All supplies enter a palletizing robot through one removable panel on the back of its pedestal. Please design that panel. It covers a 250 x 250 mm window in a 5 mm steel wall, which has M6 threads on a 276 mm square. The hall is dusty, and the wall has open cooling slots above the window.

From the window's centre, x right and y up, seen from outside:
- two heavy-duty sockets at (-85, 45) and (-20, 45), each with an opening of 35 x 86 and M4 screws on 32 x 103
- an M16 bulkhead air fitting at (-20, -80)
- an air dump valve behind (80, -70), with a 30 mm knob that comes through for a padlock and M6 screws 27 above and below
- a small circuit board inside at (70, 70), on M3 standoffs at 60 x 50
- an M6 grease nipple at (-85, -80), which feeds a 6 mm tube to the reducer inside

Fitters pull on the plugs by hand. We need 60 a year.

Everything has to come off with the panel, so everything is fixed to the panel and nothing to the wall. I make it a flat 300 x 300 plate, laser-cut from S235 and painted. That overlaps the window by 25 mm all round and leaves room for the M6 screws. There is no gasket: dust comes in through the slots above anyway, and what stands behind the panel must bear it.

The thickness comes from the threads. At 6 mm an M4 socket screw engages one and a half diameters, and the grease nipple's short thread finds full depth. Sockets, board and nipple therefore need no nuts behind the panel. Only the air fitting and the earth lead have one.

The nipple's thread is 5.5 mm long and fills the hole in the plate, which alone would leave the grease tube nothing to screw into. So a steel boss sits behind the nipple, 20 mm across and 20 long, welded tight all round. The boss is drilled 5 mm through to the nipple's hole and tapped M10x1, 10 deep, from behind for the tube's fitting. A 5 mm pin through plate and boss centres it for welding, and both threads are cut afterwards.

The panel's own screws and the dump valve's pass through 6.6 mm holes. The knob gets a 31 mm hole, half a millimetre clear all round, and the air fitting 16.5. The corners are rounded to 8 mm because people work close to them. One laser program cuts the openings and marks the tapping holes for drilling, so their positions agree without a jig.

The panel has an earth point of its own. The left socket brings in 380 V, and paint keeps the panel from sure contact with the earthed wall. So an M6 stud, 16 mm long, is welded to its back at (30, 0) for a 6 mm² lead to the pedestal. The stud and a 16 mm circle round its foot are masked before painting. The pedestal's earth stud already holds the supply's earth lead, and one point should take only one. I ask the pedestal's designer for a second M6 earth point beside it, also free of paint.

CAD program (OpenSCAD, mm):

```openscad
// Connector panel.

$fn = 96;
eps = 0.01;

M6_CLEARANCE = 6.6;
PANEL = [300, 300, 6];
PANEL_SCREWS = [276, 276];
SOCKET_CUT = [35, 86];
SOCKET_SCREWS = [32, 103];
SOCKET_AT = [[-85, 45], [-20, 45]];
AIR_INLET_AT = [-20, -80];
CELL_BOARD_AT = [70, 70];
WAIST_NIPPLE_AT = [-85, -80];
DUMP_VALVE_AT = [80, -70];
DUMP_VALVE_BOLTS = [0, 54, 1, 2];
DUMP_KNOB = [30, 30];
CELL_BOARD_HOLES = [60, 50];
GREASE_BOSS = [20, 20];  // diameter, length
EARTH_STUD = [6, 16];
EARTH_STUD_AT = [30, 0];

function grid(dx, dy, nx = 2, ny = 2) =
    [for (i = [0 : nx - 1], j = [0 : ny - 1]) [(i - (nx - 1) / 2) * dx, (j - (ny - 1) / 2) * dy]];

module rounded_rectangle(size, r) {
    offset(r) square([size[0] - 2 * r, size[1] - 2 * r], center = true);
}

// Plain holes through the panel, at each point
module bored(points, diameter) {
    for (p = points)
        translate([p[0], p[1], -eps]) cylinder(d = diameter, h = PANEL[2] + 2 * eps);
}

// A round piece on the panel's back, rooted in the panel
module welded(size, point) {
    translate([point[0], point[1], -size[1]]) cylinder(d = size[0], h = size[1] + PANEL[2] / 2);
}

module panel() {
    difference() {
        linear_extrude(PANEL[2]) difference() {
            rounded_rectangle(PANEL, 8);
            for (p = SOCKET_AT) translate(p) rounded_rectangle(SOCKET_CUT, 2);
        }
        bored(grid(PANEL_SCREWS[0], PANEL_SCREWS[1]), M6_CLEARANCE);
        for (p = SOCKET_AT)
            translate(p) bored(grid(SOCKET_SCREWS[0], SOCKET_SCREWS[1]), 4);
        translate(CELL_BOARD_AT) bored(grid(CELL_BOARD_HOLES[0], CELL_BOARD_HOLES[1]), 3);
        bored([AIR_INLET_AT], 16.5);
        translate(DUMP_VALVE_AT) {
            bored([[0, 0]], DUMP_KNOB[0] + 1);
            bored(grid(DUMP_VALVE_BOLTS[0], DUMP_VALVE_BOLTS[1], DUMP_VALVE_BOLTS[2], DUMP_VALVE_BOLTS[3]), M6_CLEARANCE);
        }
    }
}

difference() {
    union() {
        panel();
        // Welded to the back: a boss for the grease tube's fitting, and the earth stud, which stays free of paint
        welded(GREASE_BOSS, WAIST_NIPPLE_AT);
        welded(EARTH_STUD, EARTH_STUD_AT);
    }
    translate(WAIST_NIPPLE_AT) {
        cylinder(d = 6, h = PANEL[2] + eps);
        translate([0, 0, -GREASE_BOSS[1] - eps]) {
            cylinder(d = 10, h = 10 + eps);  // M10x1
            cylinder(d = 9, h = 13 + eps);  // its tap drill's run-out
            cylinder(d = 5, h = GREASE_BOSS[1] + PANEL[2] + 2 * eps);
        }
    }
}
```
